This is one side wall of the electrical cabinet at the front of a laser cutter. Mains comes in through it.

Datum is the frame's front face and the floor. The cabinet's front panel starts 48 mm ahead at 205 mm height and leans forward by 9.5° up to a deck at 810 mm, with a 45 mm radius at the top and a 6.5 mm outside radius at the bottom fold. Seen from the front, the wall must line up with the frame's side below 415 mm and with a skirt standing 50 mm further out above that. It carries a NEMA L5-30 inlet (52 mm body, two M4 screws 64 mm apart, one above the other) at 55 mm ahead, 725 mm up, and an isolator with a 22 mm neck at 37 mm ahead, 615 mm up. Warm air must get out, and fingers must stay out. 100 a year.

The wall follows two planes 50 mm apart, so I fold it from one 1.5 mm DC01 sheet with a step at 415 mm. The step lines up with frame and skirt, and it stiffens a thin wall. The front edge is cut to the panel's lean and nose radius, so the panel's edge butts against the wall's inner face above and below the step and can be welded there before painting. Over the step itself the panel stays 2.5 mm clear of the fold, a gap too narrow for a finger.

Both mains devices sit in the upper, outer part, where the extra 50 mm gives room for their bodies behind the sheet. The inlet has a 53 mm hole and two pressed-in M4 nuts, so it is changed from outside. The nuts' centres are only 5.5 mm from that hole's edge, and such nuts need about 7 mm, so I have them pressed in with a close-fitting 53 mm steel plug in the hole, flush with the sheet. It holds the edge, which would otherwise bulge, and one turned plug serves for all the walls. The isolator has a 22.3 mm hole.

Below them are twelve slots, 4 mm wide and 54 mm long, between about 445 and 555 mm height. Together they open about 2500 mm² for warm air, and 4 mm is too narrow for a finger.

CAD program (FreeCAD, mm):

```python
"""Far cheek. The mains comes in here, straight into the locked cabinet.

x runs from the machine's rear, so the frame's front face lies at x = 3955; y runs from the machine's middle and z up from the floor.
"""

import math
import FreeCAD as App
import Part
from FreeCAD import Vector

FAR = Vector(0, 1, 0)
CLINCH = {3: (4.2, 6.3, 1.5), 4: (5.4, 7.9, 2), 5: (6.4, 8.7, 2)}  # shank, body, its height
SKIN = 1.5
LONG_R = 5
HALF_WIDTH, DECK_Z, FRAME_Y = 1050, 810, 1000
LEG_X = (270, 2075, 3880)
LEG_W = 150
FRAME_FRONT = LEG_X[2] + LEG_W / 2
SKIRT_Z = 415
CHIN_X = 4003
CHIN_Z = 205
LEAN = 9.5
NOSE_R = 45
NOSE_X = CHIN_X + (DECK_Z - CHIN_Z) * math.tan(math.radians(LEAN))
BUTTON_D = 22
INLET_AT = (4010, 725)
INLET_D = 52
INLET_FLANGE = (77, 3)
INLET_SCREWS = 64
ISOLATOR_AT = (3992, 615)
CHEEK_VENTS = ((4, 50), 4000, (12, 10, 500))


def pair(span, middle=0):
    return [middle - span / 2, middle + span / 2]


def row(count, pitch, middle=0):
    return [middle + (k - (count - 1) / 2) * pitch for k in range(count)]


def drill(d, depth, x, z, y=HALF_WIDTH):
    """A round cutter that goes in from the far side."""
    return Part.makeCylinder(d / 2, depth, Vector(x, y, z), -FAR)


def slot(d, slide, depth, x, z):
    """A cutter for a slot along x, from the far side."""
    r = d / 2
    left, right = pair(slide, x)
    y = HALF_WIDTH
    edges = [
        Part.LineSegment(Vector(left, y, z - r), Vector(right, y, z - r)).toShape(),
        Part.Arc(Vector(right, y, z - r), Vector(right + r, y, z), Vector(right, y, z + r)).toShape(),
        Part.LineSegment(Vector(right, y, z + r), Vector(left, y, z + r)).toShape(),
        Part.Arc(Vector(left, y, z + r), Vector(left - r, y, z), Vector(left, y, z - r)).toShape(),
    ]
    return Part.Face(Part.Wire(edges)).extrude(FAR * -depth)


def outline(points):
    """A flat polygon; a fourth number rounds that corner."""
    corners = [Vector(*p[:3]) for p in points]
    arcs, ends = [], []
    for i, p in enumerate(points):
        corner = corners[i]
        if len(p) == 3:
            arcs.append(None)
            ends.append((corner, corner))
            continue
        r = p[3]
        a = (corners[i - 1] - corner).normalize()
        b = (corners[(i + 1) % len(corners)] - corner).normalize()
        half = a.getAngle(b) / 2
        start = corner + a * (r / math.tan(half))
        end = corner + b * (r / math.tan(half))
        middle = corner + (a + b).normalize() * (r / math.sin(half) - r)
        arcs.append(Part.Arc(start, middle, end).toShape())
        ends.append((start, end))
    edges = []
    for i, arc in enumerate(arcs):
        if arc:
            edges.append(arc)
        edges.append(Part.LineSegment(ends[i][1], ends[(i + 1) % len(ends)][0]).toShape())
    return Part.Face(Part.Wire(edges))


def nose():
    """The cabinet as seen from the side."""
    y = HALF_WIDTH
    return outline([
        (FRAME_FRONT, y, CHIN_Z),
        (CHIN_X, y, CHIN_Z, LONG_R + SKIN),
        (NOSE_X, y, DECK_Z, NOSE_R),
        (FRAME_FRONT, y, DECK_Z),
    ])


def cheek_blank():
    x = FRAME_FRONT
    section = outline([
        (x, FRAME_Y, CHIN_Z),
        (x, FRAME_Y, SKIRT_Z, SKIN),
        (x, HALF_WIDTH, SKIRT_Z, 2 * SKIN),
        (x, HALF_WIDTH, DECK_Z),
        (x, HALF_WIDTH - SKIN, DECK_Z),
        (x, HALF_WIDTH - SKIN, SKIRT_Z + SKIN, SKIN),
        (x, FRAME_Y - SKIN, SKIRT_Z + SKIN, 2 * SKIN),
        (x, FRAME_Y - SKIN, CHIN_Z),
    ])
    sheet = section.extrude(Vector(NOSE_X - FRAME_FRONT, 0, 0))
    return sheet.common(nose().extrude(FAR * -HALF_WIDTH))


cutters = [drill(INLET_D + 1, SKIN, *INLET_AT)]
for z in pair(INLET_SCREWS, INLET_AT[1]):
    cutters.append(drill(CLINCH[4][0], INLET_FLANGE[1] + SKIN, INLET_AT[0], z, HALF_WIDTH + INLET_FLANGE[1]))  # nuts pressed in with a flush plug in the inlet's hole, to hold its edge
cutters.append(drill(BUTTON_D + 0.3, SKIN, *ISOLATOR_AT))
for z in row(*CHEEK_VENTS[2]):
    cutters.append(slot(*CHEEK_VENTS[0], SKIN, CHEEK_VENTS[1], z))

result = cheek_blank().cut(cutters)
Part.show(result)
```
